- Keeps a rod wiper in its seat at the mouth of a spring cylinder on a robot arm.
- The wiper's steel case is Ø50 and lies flush with the cylinder lid's flat face, which is the datum. Its rubber lip, Ø43, stands 3 mm proud round a Ø40 rod.
- The lid has six M5 threads, 12 mm deep, equally spaced on a Ø70 circle round the rod.
- The rod's end fitting comes back to 20 mm from the datum.
- Load: only the wiper's drag as the rod moves out, under 100 N.
- Exposed to water spray and detergent.
- 300 a year, in a mid-priced machine.

This is a flat retaining ring, so it is laser cut from 3 mm S235 sheet and painted against the spray. No other operation is needed.

The Ø45 hole lies between the two wiper diameters. It leaves 1 mm round the rubber lip and overlaps the steel case by 2.5 mm all round. At 3 mm the sheet is as thick as the lip is tall, so it also shields the lip's edge.

Six 5.5 mm holes match the lid's threads. The outside is Ø84, which leaves 4.25 mm of metal beyond each hole. Under 100 N shared by six screws, stress decides nothing here. With 5 mm screw heads the stack stands 8 mm off the lid, so the rod's end fitting clears it by 12 mm.

The part in CadQuery (millimetres):

```python
"""Wiper cover."""

import cadquery as cq

CLEARANCE = {3: 3.4, 4: 4.5, 5: 5.5, 6: 6.6, 8: 9, 10: 11, 12: 13.5, 16: 17.5, 20: 22}
WIPER_COVER, WIPER_COVER_T = (84, 45), 3
WIPER_COVER_SCREWS = (70, 6, 15), 5  # (circle, count, first angle), screw

thickness = WIPER_COVER_T
(circle, count, first), screw = WIPER_COVER_SCREWS

result = (
    cq.Workplane("XY")
    .circle(WIPER_COVER[0] / 2)
    .circle(WIPER_COVER[1] / 2)
    .extrude(thickness)
    .faces(">Z")
    .workplane(origin=(0, 0, thickness))
    .polarArray(circle / 2, first, 360, count)
    .hole(CLEARANCE[screw])
)
```
